- This piece closes the lower end of a 25 mL disposable pipette down to a small opening, through which liquid is drawn up and let out.
- It joins a clear polystyrene tube, 14.5 mm outside and 12.7 mm bore (±0.05), cut square. Take that cut face as the datum. The joint must hold 3 kPa of suction without a leak, and nothing may stand proud of the tube, which is pulled out through bottle necks.
- The first line of the scale is at 2.5 mL or lower and must lie on the tube, so the contents up to there have to be smaller and repeatable.
- 25 mL, standing about 220 mm above the opening, must run out in 12 s or less. The last drop is blown out.
- The open end is leaned on vessel walls with up to 2 N sideways.
- Culture medium touches it, so nothing may leach. It is sterilised and used once.
- Quantity: 5 million a year.

Its contents count in every reading, so a steel core should form the inside: injection moulding, in the tube's own medical polystyrene so that the two weld without glue.

The orifice is 2.3 mm, which drains the tube's share in about 4 s before losses. The nozzle is 5 mm long with a wall of 0.75 to 0.8 mm. At 2 N its root sees 10 N mm, about 2 MPa. A cone of about 10° a side then widens to 14.5 mm, flush with the tube. The piece is 37 mm long to the seam and holds 1.88 mL to the spigot's end.

The spigot enters 1.8 mm. A 12.6 mm pilot centres it, a 12.95 mm step melts into the bore, and a groove in the shoulder catches spare melt. Its bore flares to 12.1 mm to shed liquid, though a 0.3 mm ledge remains.

The 1.5 mm wall beside the spigot may sink a little. The spigot has 0.5° of draft a side, and the gate sits on the cone, 2 mm short of its wide end and off the weld. The surface there lies 0.34 mm inside the tube's outline, so a gate stub of up to 0.3 mm does not stand proud.

CAD program (CadQuery, mm):

```python
"""Tip. Along z from the orifice."""

from math import radians, tan
import cadquery as cq

DRAFT = 0.5  # degrees a side on the moulded pieces
BARREL_D = 14.5
BORE = 12.7
SPIGOT_L = 1.8
SPIGOT_BORE = 11.5
WELD_D, WELD_L = BORE + 0.25, 1.1  # drawn as moulded, before the interference melts
PILOT_D, PILOT_L = BORE - 0.1, 0.5
TRAP_W, TRAP_H, TRAP_R = 0.4, 0.4, 0.15
DRAIN_D = 12.1  # the spigot's bore flares to this, so that liquid runs off its end
TIP_L = 37
NOZZLE_END_D = 3.8
NOZZLE_D = 4
NOZZLE_L = 5
CONE_L = 30.5
CONE_BLEND = 6
ORIFICE = 2.3
THROAT = 2.4
FUNNEL_L = 27  # the cone inside


def taper(length):
    """What the draft changes a diameter by over this length."""
    return 2 * length * tan(radians(DRAFT))


def spigot(seam, way):
    """Half section from the shoulder's edge to the spigot's bore, and the trap's corners; way is +1 or -1 along z."""
    trap_d, pilot = WELD_D + 2 * TRAP_W, SPIGOT_L - PILOT_L
    outline = [(BARREL_D, 0), (trap_d, 0), (trap_d - taper(TRAP_H), -TRAP_H), (WELD_D + taper(TRAP_H), -TRAP_H),
               (WELD_D - taper(WELD_L), WELD_L), (PILOT_D, pilot), (PILOT_D - taper(PILOT_L), SPIGOT_L),
               (DRAIN_D, SPIGOT_L), (SPIGOT_BORE, pilot)]
    points = [(d / 2, seam + way * h) for d, h in outline]
    return points, points[2:4]


def spigot_bore(depth):
    """The spigot's bore, this far behind the seam."""
    return SPIGOT_BORE - taper(SPIGOT_L - PILOT_L + depth)


FUNNEL_TOP = NOZZLE_L + FUNNEL_L
FUNNEL_D = spigot_bore(TIP_L - FUNNEL_TOP)


def corners(*points):
    first, *others = [cq.selectors.NearestToPointSelector((x, y, 0)) for x, y in points]
    return sum(others, first)


cone = [(NOZZLE_D / 2, NOZZLE_L), (BARREL_D / 2, NOZZLE_L + CONE_L)]
funnel = [(FUNNEL_D / 2, FUNNEL_TOP), (THROAT / 2, NOZZLE_L)]
joint, trap = spigot(TIP_L, 1)
orifice = (ORIFICE / 2, 0)
section = (
    cq.Sketch()
    .polygon([orifice, (NOZZLE_END_D / 2, 0), *cone, *joint, *funnel, orifice])
    .vertices(corners(*cone, *funnel))
    .fillet(CONE_BLEND)
    .reset()
    .vertices(corners(*trap))
    .fillet(TRAP_R)
    .reset()
)
tip = cq.Workplane("XZ").placeSketch(section).revolve(360, (0, 0, 0), (0, 1, 0))

result = tip
```
